Operators change a robot's 30 cc glue barrel by hand, and this piece must steady its upper end and lock it without loose parts. The barrel is a plastic tube 25.4 mm in diameter, about 0.1 kg when full, leaning up to 75 degrees and shaken at 4 m/s²; with its axis and the end face of the supporting bar as datums, that bar is 22 mm wide, its back lies 28.5 mm from the axis, and it has two M3 threads 6 mm either side of the middle and 23.25 mm from the axis. The barrel's cap begins 25 mm above the bar's end. We will need 300 a year.

Since the barrel weighs only about 1 N, handling decides the shape. A closed ring with a 25.7 mm bore lets the barrel slide in with 0.3 mm of play, and a 0.5 mm lead-in helps it find the hole.

One M4 screw from the front presses it against the far side of the bore. Its thread is about 6 mm long, through the thick nose of the outline, and is reached without touching the rest of the holder. The screw bears on plastic, so it should only be hand-tight.

A thickness of 8 mm leaves 2 mm of metal above and below that thread, and stays well under the cap. The side walls are 3.15 mm. Behind, the outline narrows to the bar's 22 mm width, where two sunk M3 screws hold it.

It is milled from 6061 plate, with outline, bore and screw seats cut from one side.

CAD program (build123d, mm):

```python
"""Barrel ring."""

from build123d import *

BARREL_OUT = 28.5  # from the bar's back to the barrel's axis
BAR = (22, 10.5)
RING_T = 8
HOLDER_SCREWS = 12
BARREL_D = 25.4
CLEAR = {2.5: 2.9, 3: 3.4, 4: 4.5, 5: 5.5, 6: 6.6}
SINK_D = {3: 6.5, 4: 8, 5: 9.5, 6: 11}
LEAD_IN = 0.5
UP = (0, 0, 1)
FRONT = (0, -1, 0)
ADD, CUT = Mode.ADD, Mode.SUBTRACT
HANGING = (Align.CENTER, Align.CENTER, Align.MAX)


def seat(point, up, across=None):
    """The place of a hole's mouth."""
    return Location(Plane(origin=point, x_dir=across, z_dir=up))


def seats(points, up, frame=Location(), across=None):
    return [frame * seat(point, up, across) for point in points]


def half(size):
    return -size / 2, size / 2


def drill(points, up, d, depth):
    with Locations(*seats(points, up)):
        Cylinder(d / 2, depth, align=HANGING, mode=CUT)


def counterbore(points, up, size, depth, sink):
    drill(points, up, CLEAR[size], depth)
    drill(points, up, SINK_D[size], sink)


def bore(point, up, d, depth, lead_in=LEAD_IN):
    """A seat or pilot bore with its lead-in."""
    drill([point], up, d, depth)
    with Locations(seat(point, up)):
        Cone(d / 2 - 0.1, d / 2 + lead_in, lead_in + 0.1, align=HANGING, mode=CUT)


def outline(*corners, mode=ADD):
    """A polygon in the open sketch; a corner (x, y, r) is rounded."""
    face = Face(Wire.make_polygon([corner[:2] for corner in corners]))
    for x, y, *radius in corners:
        if radius and radius[0] > 0:
            face = face.fillet_2d(radius[0], [face.vertices().sort_by_distance((x, y, 0))[0]])
    add(face if face.normal_at().Z > 0 else -face, mode=mode)


def mirrored(*corners):
    """The corners of a right half, then those of its mirror image."""
    return [*corners, *[(-x, *rest) for x, *rest in reversed(corners)]]


HOLDER_HOLES = [(x, BARREL_OUT - BAR[1] / 2) for x in half(HOLDER_SCREWS)]

with BuildPart() as ring:
    with BuildSketch():
        outline(*mirrored((BAR[0] / 2, BARREL_OUT), (16, 20), (16, -9), (6, -19)))
    extrude(amount=RING_T)
    bore((0, 0, RING_T), UP, BARREL_D + 0.3, RING_T)
    counterbore([(x, y, RING_T) for x, y in HOLDER_HOLES], UP, 3, RING_T, 3.2)
    drill([(0, -19, RING_T / 2)], FRONT, 4, 8)

result = ring.part
```
